At the heel of a toy launcher's handle, a pair of these links ties the base to the grip, one on each side; that makes 120,000 a year. Along the link's line, a pin from the base enters at 0 mm and two pins from the grip at 25.4 and 38.1 mm. They have 4.2 mm split ends with beads 4.8 mm across, which open in a recess 1.4 mm deep. The link fills one layer of 6.35 mm, and a grip cover ends 6.95 mm above the line. The hand that steadies the toy can put 25 N across the base pin, shared by the pair. Children take it apart often, and expect holes on the system's 12.7 mm grid.

With 12.5 N on each link, 25.4 mm from the nearest grip pin, the bending moment is 318 N mm. The two rims alone give a section modulus of about 78 mm³, so the stress is 4 MPa. ABS carries that easily, and stiffness and fit matter more than strength.

I make it 12.5 mm wide with round ends, which leaves 0.7 mm to the grip cover. Four holes follow the grid. A fifth in the middle gives builders a half-pitch position. All are 4.2 mm with a 5.0 mm recess at both faces, so the link has no wrong side.

It is injection moulded, 50.6 mm long, with a 1.4 mm web cored from both faces and 1.2 mm ribs.

The model, in build123d:

```python
"""Beam 1x4."""

import math
from build123d import *

PITCH = 12.7
LAYER = PITCH / 2
EDGE = 6.25  # from a hole to the edge of its beam
HOLE = 4.2
RECESS, RECESS_DEPTH = 5.0, 1.4  # takes a pin's flange or bead; its floor is a cone of 45 degrees that leads the pin in
DRAFT = 1
BOSS, RIM, RIB, WEB = 7.2, 1.2, 1.2, 1.4  # web
NOTCH = 0.8
LEAST_POCKET = 1.5  # mm2


def strips(lines, width, rounded=False):
    """A strip along each line."""
    with BuildSketch() as sketch:
        faces = []
        for a, b in lines:
            shape = SlotCenterToCenter if rounded else Rectangle
            strip = shape(math.dist(a, b), width, mode=Mode.PRIVATE)
            faces.append(Pos((a[0] + b[0]) / 2, (a[1] + b[1]) / 2) * Rot(Z=math.degrees(math.atan2(b[1] - a[1], b[0] - a[0]))) * strip)
        add(faces)
    return sketch.sketch


def notched(outline, notches):
    """An outline with a V at each (x, y, direction of the edge)."""
    with BuildSketch() as sketch:
        add(outline)
        if notches:
            with Locations([Location((x, y), angle) for x, y, angle in notches]):
                RegularPolygon(NOTCH, 4, mode=Mode.SUBTRACT)
    return sketch.sketch


def pockets(outline, holes, ribs, notches=(), rim=RIM, hubs=()):
    """What is cored out of a face, between its rim, bosses and ribs. Hubs are larger bosses, as (centre, diameter)."""
    with BuildSketch() as sketch:
        add(outline)
        offset(amount=-rim)
        with Locations(holes):
            Circle(BOSS / 2, mode=Mode.SUBTRACT)
        for centre, diameter in hubs:
            with Locations(centre):
                Circle(diameter / 2, mode=Mode.SUBTRACT)
        if notches:
            with Locations([Location((x, y), angle) for x, y, angle in notches]):
                RegularPolygon(NOTCH + 1.3 * rim, 4, mode=Mode.SUBTRACT)
        if ribs:
            add(strips(ribs, RIB), mode=Mode.SUBTRACT)
    return Sketch([face for face in sketch.faces() if face.area > LEAST_POCKET])


def drafted(outline, half, draft=DRAFT):
    """A plate about z = 0 whose walls lean in from that parting plane."""
    with BuildPart() as plate:
        extrude(outline, half, taper=draft)
        mirror(about=Plane.XY)
    return plate.part


def cores(sketch, face, depth, draft=DRAFT, both=True):
    """The steel that sinks a sketch into the face at z = face, and into the one opposite. That one has the least draft, and keeps the piece on the ejector side."""
    steel = []
    for side, angle in ((1, draft), (-1, DRAFT / 2))[:1 + both]:
        mouth = Plane((0, 0, side * face), z_dir=(0, 0, -side))
        for pocket in sketch.faces():
            stub = Solid.extrude(Pos(Z=side * face) * pocket, mouth.z_dir * depth)
            steel.append(stub.draft([wall for wall in stub.faces() if abs(wall.normal_at().Z) < 0.5], mouth, angle))
    return steel


def pin_hole(reach=LAYER, draft=DRAFT, play=0):
    """The system's hole through the layer about z = 0: a land, and to each side a cone and a recess that runs out. With play it turns on a plain peg."""
    land = LAYER / 2 - RECESS_DEPTH
    floor = land + (RECESS - HOLE) / 2
    upper = [(HOLE / 2 + play, land), (RECESS / 2 + play, floor), (RECESS / 2 + play + (reach - floor) * math.tan(math.radians(draft)), reach), (0, reach)]
    with BuildPart() as hole:
        with BuildSketch(Plane.XZ):
            Polygon(*[(r, -z) for r, z in reversed(upper)], *upper, align=None)
        revolve(axis=Axis.Z)
    return hole.part


def ribbed(outline, holes, ribs, notches, hubs=()):
    """A beam about z = 0: a web in the middle, cored from both faces."""
    with BuildPart() as beam:
        add(drafted(notched(outline, notches), LAYER / 2))
        add(cores(pockets(outline, holes, ribs, notches, hubs=hubs), LAYER / 2, (LAYER - WEB) / 2), mode=Mode.SUBTRACT)
        with Locations(holes):
            add(pin_hole(), mode=Mode.SUBTRACT)
    return beam.part


def row_pattern(count):
    """Holes, ribs and notches of a row of holes along x."""
    holes = [(i * PITCH, 0) for i in range(count)]
    notches = [((i + 0.5) * PITCH, side * EDGE, 0) for i in range(count - 1) for side in (-1, 1)]
    ribs = [(holes[0], holes[-1])] + [((x + way * LAYER, 0), (x, math.copysign(LAYER, y))) for x, y, _ in notches for way in (-1, 1)]
    return holes, ribs, notches


count = 4

holes, ribs, notches = row_pattern(count)
outline = strips([(holes[0], holes[-1])], 2 * EDGE, rounded=True)
if count % 2 == 0:
    holes.append(((count - 1) * LAYER, 0))

result = ribbed(outline, holes, ribs, notches)
```
